- Job: hold two charging contacts in the rear cover of a robot, insulated from each other.
- Datum: centre of the contact face, looking at it from outside.
- Contacts: copper plates 64 × 18 × 2 mm, 13 mm above and below the centre. Each has two M4 studs, 22 mm to each side, that reach 25 mm back from the plate's outer face and must take a nut and, on one stud of each plate, a ring terminal and a lock nut too, 9 mm in all.
- Cover: ABS, 3 mm thick, curved to 252.4 mm outside radius. Its opening is 76 mm wide at the inner edge and 54.8 mm high. The face under the plates stands 2 mm outside the cover.
- Dock: presses inward with 20 N on each plate; 29.4 V, 7 A.
- Wiped with disinfectant. 300 a year, no tooling money.

The front is flat for the contacts and the back must follow a curved cover. With 300 a year and no tool, I print it in PA12, which insulates and forms the curve at no extra cost.

The face is 75.2 × 54 mm. That leaves 0.4 mm above and below it, and 0.4 mm at each side. A 76 mm face would have nothing at the sides, because the opening's inner edge is 76 mm wide too, and a print can come out 0.3 mm oversize and jam there. Behind the cover a flange, 90 mm wide, reaches 7.4 mm further at each side, and 7 mm above and below. Its front is cut to a 249.4 mm radius, the cover's inner face, so cement holds it over about 2,000 mm². The dock's 40 N loads that joint with only 0.02 MPa.

The block is 12 mm deep. With the 2 mm plate that uses 14 of the stud's 25 mm, and leaves 11 for nuts and terminal. At the sides the curve still leaves the flange 2.9 mm thick. Four 4.5 mm holes take the studs, and 8 mm of plastic separates the two plates.

The model, in CadQuery:

```python
"""Charge block."""

import math
import cadquery as cq

BASE_R = 253.5
WALL = 3  # of all formed and rolled covers
DRAFT = 1.1  # of the drum-shaped covers
SKIRT_Z1 = 132
HATCH_Z0 = 103
HATCH_Z1 = 272
CLEAR = {3: 3.4, 4: 4.5, 5: 5.5, 6: 6.6, 8: 9}  # ISO 273 medium
CHARGE_BLOCK = (76, 54)
CHARGE_PLAY = 0.4  # at each side of the face, in the cover's opening
CHARGE_FACE = 2
CHARGE_PITCH = 26
CHARGE_STUD_X = 22
HATCH_MID = (HATCH_Z0 + HATCH_Z1) / 2


def tan(degrees):
    return math.tan(math.radians(degrees))


def four(x, y, at=(0, 0)):
    return [(at[0] + i * x, at[1] + j * y) for i in (1, -1) for j in (-1, 1)]


def base_r(z):
    return BASE_R - (z - SKIRT_Z1) * tan(DRAFT)


HATCH_R = base_r(HATCH_MID)
CHARGE_DEEP = 12
CHARGE_STUDS = four(CHARGE_STUD_X, CHARGE_PITCH / 2)

# the flange lies on the cover's inside
inside = (
    cq.Workplane("XZ", origin=(0, 0, -HATCH_R - CHARGE_FACE))
    .circle(HATCH_R - WALL)
    .extrude(50, both=True)
)
face = (
    cq.Workplane("XY")
    .rect(CHARGE_BLOCK[0] - 2 * CHARGE_PLAY, CHARGE_BLOCK[1])
    .extrude(-CHARGE_DEEP)
    .edges("|Z")
    .fillet(5.5)
)
result = (
    cq.Workplane("XY")
    .rect(CHARGE_BLOCK[0] + 14, CHARGE_BLOCK[1] + 14)
    .extrude(-CHARGE_DEEP)
    .edges("|Z")
    .fillet(8)
    .intersect(inside)
    .union(face)
    .faces(">Z")
    .workplane(origin=(0, 0, 0))
    .pushPoints(CHARGE_STUDS)
    .hole(CLEAR[4])
)
```
